- Closes the front of a splash-proof electronics box and carries its ventilation.
- Datum: middle of the box's front, which is 266 wide and 516 high. A flange 18 mm wide runs round it, with a sponge seal 3 mm thick, to be pressed to 2.
- M4 threads in the flange: x = ±125.5, five a side, 120 apart.
- One filter fan (130 g) and two outlet filters (45 g each), all 92 mm square, with a 76 mm air opening and M4 threads on a 71.5 mm square.
- Heat sources: a circuit board at y = -4, a computer at y = -123, a controller at y = 86. With some smaller units they give off 70 W.
- Opened at service, by hand.
- 10 a year.

Air should enter where the board is and leave past the two other heat sources. So the fan sits near the middle, at y = 13, and the outlets at y = ±190, beyond computer and controller. There a filter's frame ends at 236 mm, just inside the flange's inner edge at 240.

A flat sheet does all this. It is 2 mm 5052 aluminium, laser-cut to the flange's outline and anodised; the three 76 mm openings and 22 screw holes of 4.5 mm come in the same cut. With a screw every 120 mm along the sides, a flat 2 mm sheet can press the soft sponge there without folded edges; the ends, with 251 mm between screws, are to be tested. The filters weigh only 220 g together, so it needs no stiffening for them. Clearance holes let hand screws go straight into the flange.

CAD program (build123d, mm):

```python
"""Rack lid."""

import math
from build123d import *

SHEET = 2
RACK_H = 516
RACK_W = 228
RACK_FLANGE = 18
LID_SCREW_X = 125.5
LID_SCREWS = 5
LID_PITCH = 120
FAN_UP = 13
OUTLET_UP = 190
FILTER_HOLES = 71.5
FILTER_D = 76
CLEAR = {3: 3.4, 4: 4.5, 5: 5.5, 6: 6.6, 8: 9}  # ISO 273
SIDES = (-1, 1)


def turn_at(a, b, c):
    """Directions into and out of the corner b, and the angle between them, positive to the left."""
    u, w = (Vector(*b[:2]) - Vector(*a[:2])).normalized(), (Vector(*c[:2]) - Vector(*b[:2])).normalized()
    return u, w, math.atan2(u.cross(w).Z, u.dot(w))


def corners_of(points):
    return zip([points[-1], *points[:-1]], points, [*points[1:], points[0]])


def outline(points):
    """The face inside corners (x, y, radius): straight lines and tangent arcs."""
    arcs = []
    for a, b, c in corners_of(points):
        u, w, angle = turn_at(a, b, c)
        tip, run = Vector(*b[:2]), b[2] * math.tan(abs(angle) / 2)
        arcs.append((tip - u * run, tip + (w - u).normalized() * b[2] * (1 / math.cos(angle / 2) - 1), tip + w * run))
    edges = []
    for (start, middle, end), following in zip(arcs, [*arcs[1:], arcs[0]]):
        if (end - start).length > 1e-6:
            edges.append(Edge.make_three_point_arc(start, middle, end))
        edges.append(Edge.make_line(end, following[0]))
    face = Face(Wire(edges))
    return face if face.normal_at().Z > 0 else -face


def mirrored(half):
    return [*half, *((x, -y, r) for x, y, r in reversed(half))]


def both(place):
    return [(place[0], side * place[1]) for side in SIDES]


def oblong(length, width, r, x=0):
    return outline(mirrored([(x + side * length / 2, width / 2, r) for side in SIDES]))


def grid(x, y):
    return [(i * x / 2, j * y / 2) for i in SIDES for j in SIDES]


LID_W = RACK_W + SHEET + 2 * RACK_FLANGE


def left_and_right(*places):
    return [(side * x, y) for x, y in places for side in SIDES]


def lid_screws():
    return left_and_right(*((LID_SCREW_X, LID_PITCH * (k - (LID_SCREWS - 1) / 2)) for k in range(LID_SCREWS)))


def filter_spots():
    """The fan, then the two outlets."""
    return [(0, FAN_UP), *both((0, OUTLET_UP))]


def filter_screws():
    return [(x + a, y + b) for x, y in filter_spots() for a, b in grid(FILTER_HOLES, FILTER_HOLES)]


face = oblong(LID_W, RACK_H, 3)
thickness = SHEET
holes = [(CLEAR[4], lid_screws() + filter_screws()), (FILTER_D, filter_spots())]
windows = ()

with BuildPart() as flat:
    with BuildSketch():
        add(face)
        for window in windows:
            add(window, mode=Mode.SUBTRACT)
        for d, places in holes:
            with Locations(*places):
                Circle(d / 2, mode=Mode.SUBTRACT)
    extrude(amount=thickness)

result = flat.part
```
